The part carries the powered thumb of a prosthetic hand and swings it 95° about an axis along the hand; positions are x forward from the wrist face, y from the swing axis toward the thumb, and z across. At the rear it is turned by a bronze drum, 7 mm in diameter at x 13.8 to 18.6, on which it must slip at 0.6 N m and keep doing so as it wears; in front it turns on a 3 mm pin through a 4.4 mm bush whose flange seats at x 53.9, beside a fixed post 5.9 mm wide at x 54.5 to 58.5 that can serve as a stop and, with the thumb straight out to the side, spans z -5 to 10. The thumb's block, 14 mm wide, sits on the plane y = -3 with two M2 threads at x 44.5, z ±3.3, and loads it with up to 1.7 N m; its motor leads pass at x 39.2, z -4.6, and a guard plate covers the side at z = -8, held by two M1.6 screws at x 32 and 36.5, y -4.8. Yearly need: 500.

Both bearings lie on the swing axis, while the thumb's foot lies 3 mm beyond it, so the cradle is a bar with a raised end at each side. It is milled from 7075-T6 and anodised. The bar is 4 mm thick and 10 mm wide at its waist. It widens under the thumb's foot, where even the full 1.7 N m across the screw holes stays below 100 MPa.

The rear end is a split clamp: a 7 mm bore, a 0.8 mm slit and a cross hole for an M2 screw. Conical washers under that screw give 220 N over 0.2 mm of travel, so the slipping torque lasts as the bore wears. A solid pinch would lose its grip after a few hundredths.

The front end is a round eye for the bush. Beside it a lug reaches along the post and meets it at both ends of the swing, so no separate stop is needed.

The part in CadQuery (millimetres):

```python
"""Thumb cradle."""

import cadquery as cq

BUSH_D = 4.4
LEAD_HOLE_D = 1.8
BLOCK_HALF = 7
GROOVE_Y = 4.6
BAR_FACE, BAR_BACK, BAR_WAIST, CLAMP_X, CLAMP_TOP, EYE_X, EYE_R = -3, -7, 5, (13.8, 18.6), 7.5, (50.5, 53.9), 5
CLAMP_SCREW, CLAMP_SLIT, DRUM_D, DRUM_RUN_OUT = (16.2, 5.3), 0.8, 7, 1
FOOT_SCREWS, CRADLE_LEAD = [(44.5, -3.3), (44.5, 3.3)], (39.2, -GROOVE_Y)
GUARD_Z = -8
GUARD_SCREWS, GUARD_THREAD = [(32, -4.8), (36.5, -4.8)], 3.7
STOP_X, STOP_Z = 58, -3.65  # a lug on the cradle meets the post at both ends of the swing
PITCH = {1.6: 0.35}

BAR = BAR_FACE - BAR_BACK
CLAMP_WIDTH = CLAMP_X[1] - CLAMP_X[0]
EYE_WIDTH = EYE_X[1] - EYE_X[0]

clamp_end = cq.Workplane("YZ", origin=(CLAMP_X[0], 0, 0))
eye_end = cq.Workplane("YZ", origin=(EYE_X[0], 0, 0))
back = cq.Workplane("XZ", origin=(0, BAR_BACK, 0))
guard_side = cq.Workplane("XY", origin=(0, 0, GUARD_Z))

# corners (x, z), or (x, z, radius) where they are rounded
plan = [(CLAMP_X[0], BAR_WAIST), (33, BAR_WAIST, 4), (37, BLOCK_HALF, 2), (EYE_X[1], BLOCK_HALF, 2), (EYE_X[1], STOP_Z), (STOP_X, STOP_Z), (STOP_X, GUARD_Z, 2),
        (29.5, GUARD_Z), (24, -BAR_WAIST, 4), (CLAMP_X[0], -BAR_WAIST)]
cradle = cq.Workplane("XZ", origin=(0, BAR_FACE, 0)).polyline([c[:2] for c in plan]).close().extrude(BAR)
for x, z, radius in (c for c in plan if len(c) == 3):
    corner = cq.selectors.NearestToPointSelector((x, (BAR_FACE + BAR_BACK) / 2, z))
    cradle = cradle.edges("|Y").edges(corner).fillet(radius)

clamp = (
    clamp_end.moveTo((BAR_FACE + CLAMP_TOP) / 2, 0)
    .rect(CLAMP_TOP - BAR_FACE, 2 * BAR_WAIST)
    .extrude(CLAMP_WIDTH)
)
eye_foot = eye_end.moveTo(BAR_FACE / 2, 0).rect(-BAR_FACE, 2 * EYE_R).extrude(EYE_WIDTH)
eye = cq.Workplane("YZ", origin=(EYE_X[0], 0, 0)).circle(EYE_R).extrude(EYE_WIDTH)
cradle = cradle.union(clamp).union(eye_foot).union(eye)

cradle = cradle.copyWorkplane(eye_end).circle(BUSH_D / 2).cutBlind(EYE_WIDTH)

# The slit clamp on the gear's drum is the slip clutch. Its disc springs give 220 N over 0.2 mm, for 0.6 N m at the thumb, and take up wear.
cradle = (
    cradle.copyWorkplane(clamp_end)
    .circle(DRUM_D / 2)
    .cutBlind(CLAMP_WIDTH + DRUM_RUN_OUT)
    .copyWorkplane(clamp_end)
    .moveTo(CLAMP_TOP / 2, 0)
    .rect(CLAMP_TOP, CLAMP_SLIT)
    .cutBlind(CLAMP_WIDTH)
)
cradle = (
    cradle.copyWorkplane(cq.Workplane("XY"))
    .pushPoints([CLAMP_SCREW])
    .hole(2.2, BAR_WAIST)
    .copyWorkplane(cq.Workplane("XY"))
    .pushPoints([CLAMP_SCREW])
    .circle(2 / 2)
    .cutBlind(BAR_WAIST)
)

cradle = cradle.copyWorkplane(back).pushPoints(FOOT_SCREWS).cboreHole(2.2, 4.2, 2, BAR)
cradle = cradle.copyWorkplane(back).pushPoints([CRADLE_LEAD]).hole(LEAD_HOLE_D, BAR)

# Blind threads, with their cores drilled two pitches deeper.
for d, depth in [(1.6, GUARD_THREAD), (1.6 - PITCH[1.6], GUARD_THREAD + 2 * PITCH[1.6])]:
    cradle = cradle.copyWorkplane(guard_side).pushPoints(GUARD_SCREWS).circle(d / 2).cutBlind(depth)

result = cradle
```
